Two 608 ball bearings carry the roller of a chain tensioner. An M8 axle bolt clamps their inner rings with 12.5 kN, and this piece must carry that force from one ring to the other so that none of it reaches the balls.

- Taking the inner face of the first bearing as zero, the second bearing's inner face is at 13 mm.
- The inner rings are 12.5 mm across outside. The seals and outer rings, which turn, begin at 13 mm.
- The piece slides over the bolt's 8 mm shank by hand.
- It is enclosed by the roller, whose bore is 19 mm.
- Needed: 20,000 a year, at low cost.

A plain steel ring does this, and its outside diameter is the one size to settle. At 12 mm it bears on the inner rings alone and stays 0.5 mm inside the turning seals. After 0.2 mm chamfers each end has 53 mm², so 12.5 kN gives 236 MPa. At 10 mm outside it would be about 640 MPa, too much for a cheap steel.

I therefore use free-cutting steel 11SMnPb30 in 12 mm bar, so the outside needs no turning. The piece is drilled 8.2 mm to slide on the bolt, parted off and faced square to 13 mm. That length matters most, as it sets the spacing of the inner rings. It is zinc plated.

The model, in FreeCAD:

```python
"""Roller bush."""

import FreeCAD as App
import Part
from FreeCAD import Vector

CHAMFER = 0.2  # broken edges
BEARING_W = 7
ROLLER_W = 35
RECESS_DEPTH = 8
HUB_L = ROLLER_W - RECESS_DEPTH
BEARING_SPAN = HUB_L - BEARING_W  # from the back bearing to the front one
BUSH_D = 12  # bears on the inner ring of a 608 alone
BUSH_BORE = 8.2  # slides on an ISO 4017 M8 bolt
BUSH_L = BEARING_SPAN - BEARING_W

bush = Part.makeCylinder(BUSH_D / 2, BUSH_L)
rims = [e for e in bush.Edges if isinstance(e.Curve, Part.Circle)]
bush = bush.makeChamfer(CHAMFER, rims)

result = bush.cut(Part.makeCylinder(BUSH_BORE / 2, BUSH_L))
Part.show(result)
```
